The four fingers of a toy robot's hand move together on one pin and stay where a child puts them. The same piece serves both hands. Datum: the pin's axis at mid-hand, fingers pointing down.

- Pin: 2 mm, fast in two knuckles whose inner faces are 19.16 mm apart at the pin.
- Two rubber rings, 2 mm bore and 1 mm cord, go on the pin against the knuckles as brakes.
- Travel: from 5° to 50° of curl. The wall of the hand's back ends 1.1 mm below the axis, 5.6 to 7.2 mm outward of it, and is to stop the opening fingers.
- A coloured lining covers the palm side, on a plane 3 mm from the axis. Its two pegs, 2 mm wide and 3 mm long, stand 4.2 mm each side of the middle, 8.6 mm down.
- Load: 15 N at the tips, 18 mm from the pin, against the stop.
- 400,000 a year.

Since the fingers never move singly, I make them one hollow block, open toward the lining, in ABS with 1.6 mm walls. Grooves 0.45 mm deep part the fingers and mark their joints.

The block is 18.42 mm wide at the pin, which leaves 0.37 mm at each knuckle. The pin turns in 2.1 mm bores. Outside each bore is a 4.5 mm recess, 0.46 mm deep. With the gap this leaves 0.83 mm for the 1 mm ring, a squeeze of about a sixth, and that friction holds the pose. Two slides in the mould form these bores.

A ridge across the back, 16.4 mm wide and 6.6 mm from the axis, meets the end of the hand's wall at 5°. There 15 N at the tips becomes about 15 x 18 / 6.1 = 44 N, spread over the ridge's full width. Two bosses with 2.1 mm holes take the lining's pegs.

The part in FreeCAD (millimetres):

```python
"""Fingers. Four fingers as one block; the ridge meets the hand's back when they are open."""

import math

import FreeCAD as App
import Part
from FreeCAD import Vector

DRAFT = 0.75  # bosses, ribs and pockets
PEG_D = 2
PEG_PLAY = 0.1
REACH = 32  # further from a seam than any shell goes


def tan(degrees):
    return math.tan(math.radians(degrees))


FINGER_RING = 2
FINGER_CORD, FINGER_RING_Y = 1, 9.15
HAND_WALL = 1.6
FINGER_X = -3  # the open side of the finger block
# Rows of the form: place, half width, height, facet length and depth
FINGERS = [(-17.8, 8.7, 3.6, 1.6, 1.2), (-15, 9.2, 5.6, 1.6, 1.6), (-10.2, 9.3, 8, 1.6, 1.6), (-4, 9.3, 8.5, 1.6, 1.6),
           (0, 9.3, 7.8, 1.6, 1.6), (2.6, 9.3, 7, 1.6, 1.6), (4, 9.3, 5.5, 1.6, 1.6)]
FINGER_LEAN, FINGER_SOFT = 1.5, 0.14
FINGER_RIDGE = 6.6
FINGER_GROOVES = [*[(y - 0.35, y + 0.35, -20, -4.4) for y in (-4.5, 0, 4.5)], (-7.4, 7.4, -10.7, -10)]  # between the fingers, and across their joints
LINING_PEGS = [(4.2, -8.6), (-4.2, -8.6)]
KNUCKLE_PIN_D = 2


def contour(box, x, inset=0, r=0):
    """A closed rectangle in y and z at height x, moved inward; r rounds its corners."""
    u0, u1, v0, v1 = box[0] + inset, box[1] - inset, box[2] + inset, box[3] - inset
    if not r:
        return Part.makePolygon([Vector(x, u, v) for u, v in ((u0, v0), (u1, v0), (u1, v1), (u0, v1), (u0, v0))])
    r -= inset
    k = r * (1 - math.sqrt(0.5))
    corners = [
        ((u0, v0 + r), (u0 + k, v0 + k), (u0 + r, v0)),
        ((u1 - r, v0), (u1 - k, v0 + k), (u1, v0 + r)),
        ((u1, v1 - r), (u1 - k, v1 - k), (u1 - r, v1)),
        ((u0 + r, v1), (u0 + k, v1 - k), (u0, v1 - r)),
    ]
    corners = [[Vector(x, u, v) for u, v in corner] for corner in corners]
    edges = []
    for corner, following in zip(corners, corners[1:] + corners[:1]):
        edges.append(Part.Arc(*corner).toShape())
        edges.append(Part.LineSegment(corner[-1], following[0]).toShape())
    return Part.Wire(edges)


def prism(box, start, end, draft, r=0):
    """A rectangle drawn out along x from start to end, which narrows by its draft."""
    return Part.makeLoft([contour(box, start, 0, r), contour(box, end, (end - start) * tan(draft), r)], True, True)


def between(rows, s):
    """The row at s, on curves through the given rows that never overshoot them."""
    k = min(max(sum(r[0] <= s for r in rows) - 1, 0), len(rows) - 2)

    def rate(j, i):
        return (rows[j + 1][i] - rows[j][i]) / (rows[j + 1][0] - rows[j][0])

    def slope(j, i):
        p, q = rate(max(j - 1, 0), i), rate(min(j, len(rows) - 2), i)
        return 2 * p * q / (p + q) if p * q > 0 else 0

    step = rows[k + 1][0] - rows[k][0]
    t = (s - rows[k][0]) / step
    return [(1 + 2 * t) * (1 - t) ** 2 * rows[k][i] + t * t * (3 - 2 * t) * rows[k + 1][i] + step * t * (1 - t) * ((1 - t) * slope(k, i) - t * slope(k + 1, i))
            for i in range(5)]


def inset_row(rows, s, inset):
    """The row of the surface that lies inset under the form's own."""
    first, last = rows[0][0], rows[-1][0]
    row = between(rows, min(max(s, first), last))
    if not inset:
        return row
    near = []
    for k in range(-20, 21):
        t = s + inset * k / 20
        if first - 1e-6 <= t <= last + 1e-6:
            near.append((between(rows, t), math.sqrt(max(inset**2 - (t - s) ** 2, 0))))
    w, h = min(r[1] - d for r, d in near), min(r[2] - d for r, d in near)
    moved = row[1] - w, row[2] - h
    return [s, w, h, *(max(facet - 0.6 * m, 0.3 * facet) for facet, m in zip(row[3:], moved))]


def section(row):
    """Corners of a section, from the seam over the top and back to the seam."""
    _, w, h, a, b = row
    a_fit = a * min(1, 0.85 * w / a)
    low = max(h - b, 0.2 * h)
    half = [(w, 0), (w - min(low * tan(FINGER_LEAN), 0.7 * a_fit), low), (w - a_fit, h), (0.3 * (w - a_fit), h)]
    return [(-v, z) for v, z in half] + half[::-1]


def finger_body(inset=0):
    """The finger block on its open side; with an inset, the body that far under its skin. Its ends have draft."""
    rows = FINGERS
    first, last = rows[0][0], rows[-1][0]
    fine = [between(rows, first + (last - first) * k / 200) for k in range(201)]
    run = [0]
    for a, b in zip(fine, fine[1:]):
        run.append(run[-1] + math.hypot(b[0] - a[0], max(abs(b[i] - a[i]) for i in (1, 2))))
    wires, count = [], min(4 * len(rows) - 5, 23)
    for k in range(count):
        length = run[-1] * k / (count - 1)
        j = min(sum(r <= length for r in run) - 1, 199)
        t = (j + (length - run[j]) / (run[j + 1] - run[j])) / 200
        s = first + inset + t * (last - first - 2 * inset)
        corners = section(inset_row(rows, s, inset))
        poles = [corners[0], *[(a[0] + f * (b[0] - a[0]), a[1] + f * (b[1] - a[1])) for a, b in zip(corners, corners[1:])
                               for f in (FINGER_SOFT, 1 - FINGER_SOFT)][1:-1], corners[-1]]
        points = [Vector(FINGER_X + h, v, s + h * tan(1.2) * (1 - 2 * t)) for v, h in poles]
        spans = len(points) - 2
        curve = Part.BSplineCurve()
        curve.buildFromPolesMultsKnots(points, [3] + [1] * (spans - 1) + [3], [float(n) for n in range(spans + 1)], False, 2)
        wires.append(Part.Wire([curve.toShape()]))
    skin = Part.makeLoft(wires, False, False, False, 8).Faces[0]
    rail0, rail1, end0, end1 = sorted(skin.Edges, key=lambda e: e.CenterOfMass.x)
    chord0, chord1 = [Part.makeLine(e.Vertexes[0].Point, e.Vertexes[-1].Point) for e in (end0, end1)]
    faces = Part.makeCompound([skin, Part.Face(Part.Wire([end0, chord0])), Part.Face(Part.Wire([end1, chord1])),
                               Part.Face(Part.Wire([rail0, chord0, rail1, chord1]))])
    faces.sewShape()
    shell = faces.Shells[0]
    solid = Part.Solid(shell)
    if solid.Volume < 0:
        shell.reverse()
        solid = Part.Solid(shell)
    return solid


def finger_eye(s):
    """The bore for the knuckle pin, and the recess in which a rubber ring is squeezed against the knuckle."""
    ring_y = FINGER_RING_Y - 0.4 * FINGER_CORD
    return [Part.makeCylinder((KNUCKLE_PIN_D + 0.1) / 2, 33, Vector(0, s * 7, 0), Vector(0, s, 0)),
            Part.makeCylinder((FINGER_RING + 2 * FINGER_CORD + 0.5) / 2, 40 - ring_y, Vector(0, s * ring_y, 0), Vector(0, s, 0))]


room = finger_body(HAND_WALL)
for y, z in LINING_PEGS:
    base, length = Vector(FINGER_X, y, z), REACH - FINGER_X
    peg = Part.makeCone(2, 2 + length * tan(DRAFT), length, base, Vector(1, 0, 0))
    room = room.cut(peg.cut(Part.makeCylinder((PEG_D + PEG_PLAY) / 2, length, base, Vector(1, 0, 0))))

fingers = finger_body().fuse(prism((-8.2, 8.2, -3.4, -0.5), 4, FINGER_RIDGE, 2, 0.6))
skin = finger_body(0.45)
grooves = [prism(groove, FINGER_X + 1.5, REACH, -2) for groove in FINGER_GROOVES]
fingers = fingers.cut(grooves[0].multiFuse(grooves[1:]).cut(skin))
fingers = fingers.cut(room)
fingers = fingers.cut(finger_eye(1) + finger_eye(-1))

result = fingers
Part.show(result)
```
